A servo carries its name on a small label on top of the case, where fingers, dust and grass rub over it.

- The label sits in a rectangular recess of 10.0 × 5.8 mm, 0.2 mm deep, with a flat floor of glass-filled PBT.
- It must not stand above the recess, or its edge will be caught and lifted.
- It is placed by hand or with a simple fixture, so it needs some play in the recess.
- It has to stay on from -10 to 60 °C without any separate fixing.
- 100,000 are needed a year, at the lowest cost.

Self-adhesive PET film, die cut, needs no fixing and no mould, and the blank is finished in one stroke.

The film is 0.15 mm thick in a recess 0.2 mm deep, so its face lies 0.05 mm below the rim and the edge is sheltered from rubbing. At 9.4 × 5.2 mm it has a gap of 0.3 mm all round, enough to place it without an edge riding up the recess wall.

The corners have a radius of 0.6 mm. A sharp corner is the first place where film peels, and a rounded one also clears any radius in the corners of the recess.

The part in OpenSCAD (millimetres):

```openscad
// Label.

$fn = 96;

label_w = 9.4;
label_l = 5.2;
label_t = 0.15;
label_r = 0.6;

module rectangle_rounded(w, l, r) {
    offset(r = r)
        square([w - 2 * r, l - 2 * r], center = true);
}

module label() {
    linear_extrude(height = label_t)
        rectangle_rounded(label_w, label_l, label_r);
}

label();
```
